Where a robot's head turns on its chest, rain must not run in. This part closes the place. From the head's turning axis and the flat top of the chest: a fixed 34 mm actuator comes up through a 38 mm hole in the chest, and the turning neck, 48 mm across, starts 10 mm up. A foam washer, 33 x 46 x 3 mm, lies round the actuator and seals when pressed to 2 mm. The chest has two pads for 3.5 mm tapping screws, 40 mm behind the axis and 30 mm either side. While it faces ahead, the tilted head dips to 38 mm above the chest behind the axis. It turns 170 degrees either way and tilts up to 60 degrees down; facing back, it then dips to 16 mm above the chest, 61 mm behind the axis. There is no load but the foam's push, and 50 are needed a year.

At 50 a year a mould is out of the question, so the part is sintered in PA12 and painted. It is an 8 mm plate of 70 x 98 mm, which stops 2 mm below the turning neck. The 36 mm hole clears the actuator by 1 mm all round.

Underneath, a 47 mm recess 2 mm deep takes the foam washer. When the plate lies flat on the chest the foam is pressed by exactly 1 mm, however hard the screws are driven. The four screw heads sit in wells on 4 mm of material.

Two screws stand 40 mm behind the foam's middle, on the chest's pads, and two 20 mm ahead of it. With the rear pair alone, nothing would hold the plate's front down. Pressed by a third, the foam pushes up with some 30 N, or 1.2 N m about the rear screws, and would lift the front, so the foam would get less than its 1 mm there. Between the two pairs, the front one bears 20 N of that push and the rear one 10 N. The chest's designer is asked for two more pads to match, 20 mm ahead of the axis and 30 mm either side: 9 mm across and 12 mm deep, with a 2.8 mm hole.

Behind the neck rises a block 50 mm wide, 12 mm deep and 26 mm high, with a 5 mm cross hole. It keeps 6 mm from the neck, and at least 12 mm below the head while that faces ahead. Facing back at the full 60 degrees down, the head would run 10 mm deep into a block that reached 61 mm behind the axis. This one ends 42 mm behind it, and its corners lie 48 mm from the axis. From its lowest edge the head's flat floor climbs towards the neck by 1.73 mm in each mm, so over those corners it is 16 + 13 x 1.73 = 38 mm above the chest, and 12 mm above the block. The head can use its whole tilt wherever it faces.

The model, in FreeCAD:

```python
"""Neck base. The chest's top is z = 1123, the head's turning axis stands at x = 0, y = -60, and +y is behind."""

import FreeCAD as App
import Part
from FreeCAD import Vector

NECK_Y = -60
NECK_Z = 1133
PLASTIC_CLEAR = 4.1
X = Vector(1, 0, 0)
Z = Vector(0, 0, 1)
SIDES = (1, -1)


def oblong(u0, u1, v0, v1, r, z, height):
    """A box standing on z, with its upright edges rounded."""
    box = Part.makeBox(u1 - u0, v1 - v0, height, Vector(u0, v0, z))
    return box.makeFillet(r, [e for e in box.Edges if e.BoundBox.ZLength > height / 2])


def holes(spots, way, d, depth):
    return [Part.makeCylinder(d / 2, depth, Vector(*p), way) for p in spots]


CHEST_TOP = 1123
FOAM, FOAM_SQUEEZE = 3, 1  # the foam washer's thickness, and how far it is pressed
NECK_BASE_SCREWS = [(s * 30, NECK_Y + y, CHEST_TOP) for s in SIDES for y in (-20, 40)]  # ahead of the foam's middle and behind it, so that its push lifts neither end
NECK_R = 24
SERVO_D = 34
NECK_SEAL_D = 46

part = oblong(-35, 35, NECK_Y - 28, 10, 5, CHEST_TOP, NECK_Z - 2 - CHEST_TOP)
part = part.fuse(oblong(-25, 25, NECK_Y + NECK_R + 6, NECK_Y + 42, 3, CHEST_TOP, 26))  # it ends short of where the head dips when that faces back
part = part.removeSplitter()

cutters = holes([(-25, NECK_Y + 36, CHEST_TOP + 20)], X, 5, 50)
cutters += holes([(0, NECK_Y, CHEST_TOP)], Z, SERVO_D + 2, 12)
cutters += holes([(0, NECK_Y, CHEST_TOP)], Z, NECK_SEAL_D + 1, FOAM - FOAM_SQUEEZE)
cutters += holes(NECK_BASE_SCREWS, Z, PLASTIC_CLEAR, 4)
cutters += holes([(x, y, z + 4) for x, y, z in NECK_BASE_SCREWS], Z, 7.5, 30)
for cutter in cutters:
    part = part.cut(cutter)

result = part.removeSplitter()
Part.show(result)
```
